Fitters lean over the front edge of the opening in a robot's cover, and that edge should be soft on their arms. The part lies on a 3 mm aluminium panel. Measured back from the panel's front face, the flat strip available runs from 7 mm, where the bend ends, to 28 mm, where a cut-out begins. Trims on both sides of the opening leave 300 mm between them.

The panel has two 5.5 mm holes, 17 mm back and 143 mm either side of the middle. Oily hands and cardboard dust are normal. It sees no load beyond a forearm resting on it. Two hundred a year.

A soft strip that stays put is all this needs. I cut it by laser from 3 mm NBR sheet, which stands oil; at this number a moulded profile would need a tool for no gain.

The strip is 300 mm long, to close the line between the side trims, and 18 mm wide. Centred on the holes, it lies from 8 to 26 mm behind the panel's front. So it rests wholly on the flat, clear of the bend and of the cut-out.

Glue holds it along its length. Two M5 button-head screws through 5.5 mm holes keep its ends from peeling, where arms and sleeves would catch first. The holes are 7 mm from the ends, so the 9.5 mm heads lie fully on the rubber.

The part in CadQuery (millimetres):

```python
"""Panel trim.

Its origin lies on top of the panel, midway between the two holes and 17 behind the panel's front face; x points forward.
"""

import cadquery as cq

SIDES = (-1, 1)
CLEAR = {4: 4.5, 5: 5.5, 6: 6.6, 8: 9, 10: 11, 12: 13.5, 16: 17.5, 20: 22}  # ISO 273 medium
RIM_Y = 156
TRIM_THICK, PANEL_TRIM = 6, (18, 3)
TRIM_SCREWS = [(0, s * 143) for s in SIDES]


def make_panel_trim():
    wide, thick = PANEL_TRIM
    return (
        cq.Workplane("XY")
        .box(wide, 2 * (RIM_Y - TRIM_THICK), thick, centered=(True, True, False))
        .faces(">Z")
        .workplane()
        .pushPoints(TRIM_SCREWS)
        .hole(CLEAR[5])
    )


result = make_panel_trim()
```
